This is the body of a housing for a 230 V motor's run capacitor, which lies level on top of a vacuum pump. The capacitor is 40 mm in diameter and 94 mm long, and hangs on its own stud in the housing's end. Two live tags, 6.3 mm wide and side by side at 16 mm between centres, stand 9 mm out of its other end.

Distances are from the shoulder of that end:

- **End:** an aluminium disc, 50 mm across, joined for good. Its 47.7 mm spigot enters by 1 mm.
- **Cap:** meets the body at 126 mm, 50 mm across. Its spigot is 47.6 mm and enters by 10 mm. Two 2.9 mm tapping screws hold it from outside, at 121 mm.
- **Earth screw:** M4 x 8, at 104 mm, with a serrated washer, ring terminal and nut inside.

Seen from the cap, with the earth screw at 0°, the cap's screws are at 30° anticlockwise and 50° clockwise. Cap and lead weigh about 50 g. The housing must be safely earthed. Room air is 5 to 40 °C. Plan for 4,000 a year.

End and cap close the two mouths, so the body can be a plain length of tube: 50 mm outside, 1 mm wall, sawn to 126 mm. The 48 mm bore slips over both spigots with 0.15 mm or more to spare a side, and leaves 4 mm round the capacitor. The outside is flush with end and cap.

Strength does not set the wall. Cap and lead bend the tube by about 0.5 N × 140 mm = 70 N·mm, which on its 1,850 mm³ section modulus is under 0.1 MPa.

I chose 6063-T6 because it is sold as thin tube, welds to the aluminium end and conducts well to the earth screw. Paint goes on the outside only, after welding, so the serrated washer inside bites on bare metal.

Three holes are drilled in a jig: 4.3 mm for the M4 screw and two of 3.2 mm that clear the tapping screws, which then grip only in the cap. The earth nut sits beyond the capacitor's end, where there is room for it. The tags stand there too, but reach only 11 mm from the axis; the 8 mm screw stops at 17 mm, almost 6 mm clear of them however the capacitor is turned. A longer screw must not be used.

The part in CadQuery (millimetres):

```python
"""Canister.

z = 0 is the outer face of the welded end, 2 mm outside its shoulder, where the tube starts.
Heights here, CAN_L among them, are thus 2 mm more than distances from the shoulder. The cap is at the top.
"""

import cadquery as cq

CAN_D = 50
CAN_L = 128
CAN_T = 1
CAN_CORNER = 2
CAP_SPIGOT = 10
CAN_EARTH = 106
EARTH_HOLE = 4.3
CAP_SCREW_ANGLES = (-50, 30)
CAP_SCREW_HOLE = 3.2

can = (
    cq.Workplane("XY", origin=(0, 0, CAN_CORNER))
    .circle(CAN_D / 2)
    .circle(CAN_D / 2 - CAN_T)
    .extrude(CAN_L - CAN_CORNER)
)

# earth screw
can = can.cut(
    cq.Workplane("YZ", origin=(0, 0, CAN_EARTH)).circle(EARTH_HOLE / 2).extrude(CAN_D)
)

cap_screw = (
    cq.Workplane("YZ", origin=(0, 0, CAN_L - CAP_SPIGOT / 2))
    .circle(CAP_SCREW_HOLE / 2)
    .extrude(CAN_D)
)
for a in CAP_SCREW_ANGLES:
    can = can.cut(cap_screw.rotate((0, 0, 0), (0, 0, 1), a))

result = can
```
